A motor-driven gripper hangs under an underwater vehicle; this tube is its body and keeps the motor dry. Sizes in mm from the front end and the axis.
- 160 long between the shoulders of a nose and a tail. Both enter 21 at 31.4 diameter, with O-rings of 2 cord at 11 and 16 on groove floors of 28.3, and a step of 32.6 over the outermost 6.5.
- The nose reaches on to 47 inside, at 30.8 diameter.
- One M3 screw on either side locks each end, 4 in.
- Two clamps, 12 wide, hold the tube at 28 and 86 and close on 35 diameter.
- The jaws carry 1 kg, 166 ahead of the front end.
- Sea water at 10 bar outside.
- 200 are needed a year.

Drawn 6061-T6 tube already has the 35 mm outside that the clamps want, so only the ends are machined: faced, bored for the seals and drilled. The front is also bored to 31 mm, 48 deep, in the same setting as its sealing bore: a drawn bore can be 0.2 mm or more under size, and the nose would then jam. The tube is then anodised.

The 31 mm bore clears the nose by 0.1 mm all round and leaves a 2 mm wall. The sealing bores are 31.5 mm, with 1.75 mm of wall; 1 MPa × 17.5 / 1.75 gives 10 MPa. The load in the jaws hardly counts: 9.8 N at 194 mm from the front clamp bends the tube to about 1 MPa.

O-rings on the nose and tail stand 32.3 mm across. A mouth of 32.8 mm, 6.5 deep, carries them past the 3.4 mm lock holes, and a 20° lead-in eases them into the sealing bore. At depth the sea pushes both ends inward, so the lock screws are loaded mainly near the surface.

The part in build123d (millimetres):

```python
"""Gripper tube."""

from math import cos, radians, sin, tan
from build123d import *

SEAL_2 = (2, 1.6, 2.65)
SPIGOT = 22
LOCK_AT = 4
SIDE_LOCKS = (0, 180)
MOUTH_L, MOUTH_CLEAR, LEAD_IN = 6.5, 0.5, 20  # a tube's mouth is wider than the fitted rings until past its lock holes
GRIP_D = 35
GRIP_BORE = 31
GRIP_SEAT = 31.5
GRIP_L = 160
CLEAR = {2: 2.4, 2.5: 2.9, 3: 3.4, 4: 4.5, 5: 5.5}
UP = (Align.CENTER, Align.CENTER, Align.MIN)


def disc(d, z0, z1, mode=Mode.ADD):
    """A round step on the z axis."""
    with Locations((0, 0, min(z0, z1))):
        Cylinder(d / 2, abs(z1 - z0), align=UP, mode=mode)


def bore(d, z0, z1):
    disc(d, z0, z1, Mode.SUBTRACT)


def rims(part, d, z):
    """The round edges of that diameter about the z axis, at that height."""
    round_edges = part.edges().filter_by(GeomType.CIRCLE)
    return [e for e in round_edges if abs(e.radius - d / 2) < 0.001 and (e.arc_center - Vector(0, 0, z)).length < 0.001]


def facing(at, z_dir):
    return Location(Plane(at, z_dir=z_dir))


def lock_holes(d, z, angles=SIDE_LOCKS):
    ways = [(round(cos(radians(a)), 6), round(sin(radians(a)), 6), 0) for a in angles]
    return [((x * d / 2, y * d / 2, z), (x, y, 0)) for x, y, _ in ways]


def mouth(seat, seal):
    """The bore that a fitted ring passes untouched."""
    return seat + 2 * (seal[0] - seal[1]) + MOUTH_CLEAR


def lead_in(seat, seal):
    return (mouth(seat, seal) - seat) / 2 / tan(radians(LEAD_IN))


d = GRIP_D
inner = GRIP_BORE
seat = GRIP_SEAT
length = GRIP_L
seal = SEAL_2
locks = SIDE_LOCKS
lock_at = LOCK_AT
lock_hole = CLEAR[3]
longer = 0

with BuildPart() as pipe:
    disc(d, 0, length)
    chamfer(pipe.edges().filter_by(GeomType.CIRCLE), 0.3)
    bore(inner, 0, length)
    for end, way in ((0, 1), (length, -1)):
        with Locations(facing((0, 0, end), (0, 0, way))):
            bore(seat, 0, SPIGOT + longer + 1)
            bore(mouth(seat, seal), 0, MOUTH_L + longer)
            with Locations((0, 0, MOUTH_L + longer)):
                Cone(mouth(seat, seal) / 2, seat / 2, lead_in(seat, seal), align=UP, mode=Mode.SUBTRACT)
        chamfer(rims(pipe, mouth(seat, seal), end), 0.3)
        with Locations([facing(*hole) for hole in lock_holes(d, end + way * lock_at, locks)]):
            bore(lock_hole, -d / 4, 0)

result = pipe.part
```
